Electrical cabinets, 1.9 m tall and only 573 mm deep at the plinth, could tip if someone pulls on an open door. They need fixing to the floor, at two points along the front and two along the back.

- The plinth is a folded steel channel, 100 mm high, with a flat upright outer face that stands on the floor.
- Each fixing takes one M12 floor screw, put in from above with the cabinets in place. Its centre should be 30 mm from the plinth's face at the back and 55 mm at the front, where the cabinets overhang, to leave room for the drill.
- Allow 600 N upward at each point.
- Cabinet doors swing above the plinth. From 100 mm up, the cabinets' floor, doors and front panel stand 25 mm out past the plinth's front face; at the back the overhang is 2 mm.
- Damp hall; 120 a year.

The screw has to go in from above with the cabinet standing, so the fixing point must lie outside the plinth. A flat tab on the floor, welded to the plinth's outer face, does this and stays far below the doors.

It is 60 mm wide and 75 long, with a 13.5 mm hole midway across its width and 55 mm from one end. That leaves 20 mm from the hole's centre to the nearest edge, enough for an M12 washer.

One piece suits both pairs. At the front it is welded on by the end far from the hole, which puts the hole 55 mm from the plinth and 30 mm ahead of the overhanging cabinets. With the hole 30 mm from the plinth, its centre would be just 5 mm ahead of them, and neither the drill nor the screw could come down upright. At the back the tab is turned a quarter and welded on by a long side, so that the hole lies 30 mm from the plinth and the tab reaches out 60 mm.

The tab bends at its weld. At the front this is 600 N x 55 mm = 33,000 N mm. A thickness of 6.35 mm gives 60 x 6.35² / 6 = 403 mm³, and so 82 MPa. At the back it is 600 N x 30 mm = 18,000 N mm. The hole is near one end of that weld, so only the 40 mm evenly about it are counted: 40 x 6.35² / 6 = 269 mm³, and so 67 MPa. S235 carries either easily. The piece is laser cut, tumbled to take off the sharp edges where people walk, and painted with the plinth.

The part in FreeCAD (millimetres):

```python
"""Floor lug."""

import FreeCAD as App
import Part
from FreeCAD import Vector

T6 = 6.35
CLEAR = {3: 3.4, 4: 4.5, 5: 5.5, 6: 6.6, 8: 9, 10: 11, 12: 13.5, 16: 17.5, 20: 22}

lug = Part.makeBox(60, 75, T6, Vector(-30, 0, 0))
hole = Part.makeCylinder(CLEAR[12] / 2, T6 + 2, Vector(0, 55, -1))  # 55 from the end welded on at the front, 30 from the side welded on at the back
lug = lug.cut(hole)

result = lug
Part.show(result)
```
